Two locking plates, 3,000 a year, keep a withdrawable circuit breaker's truck on its cross-beam until the beam's tongues are right out in the cubicle. Each rides on the rear face of a tongue that slides 20 mm inside a box tube, with 5.5 mm between that face and the tube's rear wall; through a 16 mm hole there enters a truck stud with a 7 mm neck and a head 13 across flats, its underside 7.5 in front of the wall, which must be free with the tongue out and held, against half of an estimated 6.7 kN, once the tongue is drawn towards it. Outboard of the stud's axis, with the tongue out, a handle's M5 thread lies at 96, and a spring seat fills the tube from 37.5 to 52.5 except for a rear channel, 9.7 to 17 from the axis in height; dust and condensation get in.

A fork that moves with the tongue does the locking directly, with no extra moving part. It is laser cut from 5 mm S235, which leaves 0.5 before the tube's wall, and zinc plated.

The fork's slot is 8.2 wide for the 7 mm neck and flared at its mouth. The stud's head overlaps it by at least 2.4 on each side. With the tongue out, the tip stands 8.5 from the stud's axis, just outside the 16 mm hole, so the head can leave. With the tongue drawn 20, the centre of the slot's round end stops 0.5 short of the axis, and the neck still has play.

Under load the head pulls the fork flat against the tube's wall. The two prongs, at 6.7 / 4 = 1.7 kN each, then only have to bridge the hole's edge.

A strip 5.5 high runs through the seat's channel to a lug at the handle's screw. That hole is countersunk, because a raised head would rub on the wall.

The model, in CadQuery:

```python
"""Lock bar. It is screwed to its tongue. Until that is right out, its fork lies behind the head of a stud on the tray, and the truck can't be racked.

Drawn with the tongue out: x runs outboard from the beam's middle, with the stud's axis at 84, y to the rear from the middle of the tongue's thickness, and z is the height from the stud's axis.
"""

import cadquery as cq

CLEAR = {3: 3.4, 4: 4.5, 5: 5.5, 6: 6.6, 8: 9, 10: 11, 12: 13.5, 16: 17.5}
COUNTERSUNK = {3: 6.72, 5: 11.2}  # ISO 10642: across the head
BEAM_H = 40
BEAM_R = 4.5
TONGUE_T = 8
TONGUE_STROKE = 20
HANDLE_XS = (180, 272)
GUIDE_T = 15
SEAT_X = 129
TRAY_STUD_X = 84
TRAY_STUD_HOLE = 16
TRAY_STUD_NECK = 7
LOCK_BAR_T = 5
LOCK_BAR_EDGE = 10
LOCK_BAR_LUG = 9
LOCK_BAR_FORK = (TRAY_STUD_X + TRAY_STUD_HOLE / 2 + 0.5, SEAT_X - GUIDE_T / 2 - 1.5, 12)  # from, to, over the axis


def lock_bar_blank():
    (tip, root, top), x, lug, sole = LOCK_BAR_FORK, HANDLE_XS[0], LOCK_BAR_LUG, BEAM_R - BEAM_H / 2
    slot, end = TRAY_STUD_NECK / 2 + 0.6, TRAY_STUD_X + TONGUE_STROKE + 0.5
    blank = (
        cq.Workplane("XZ", origin=(0, TONGUE_T / 2, 0))
        .moveTo(tip, sole)
        .lineTo(x + lug, sole)
        .lineTo(x + lug, lug)
        .lineTo(x - lug, lug)
        .lineTo(x - lug, -LOCK_BAR_EDGE)
        .lineTo(root, -LOCK_BAR_EDGE)
        .lineTo(root, top)
        .lineTo(tip, top)
        .lineTo(tip, slot + 1)
        .lineTo(tip + 1.5, slot)
        .lineTo(end, slot)
        .threePointArc((end + slot, 0), (end, -slot))
        .lineTo(tip + 1.5, -slot)
        .lineTo(tip, -slot - 1)
        .close()
        .extrude(-LOCK_BAR_T)
    )
    corners = [
        (tip, sole, 1),
        (x + lug, lug, 6),
        (x - lug, lug, 6),
        (x - lug, -LOCK_BAR_EDGE, 3),
        (root, -LOCK_BAR_EDGE, 1),
        (root, top, 3),
        (tip, top, 1),
    ]
    for u, v, radius in corners:
        middle = (u, (TONGUE_T + LOCK_BAR_T) / 2, v)
        blank = blank.edges("|Y").edges(cq.selectors.NearestToPointSelector(middle)).fillet(radius)
    return blank


result = (
    lock_bar_blank()
    .copyWorkplane(cq.Workplane("ZX", origin=(HANDLE_XS[0], TONGUE_T / 2 + LOCK_BAR_T, 0)))
    .pushPoints([(0, 0)])
    .cskHole(CLEAR[5], COUNTERSUNK[5], 90)
)
```
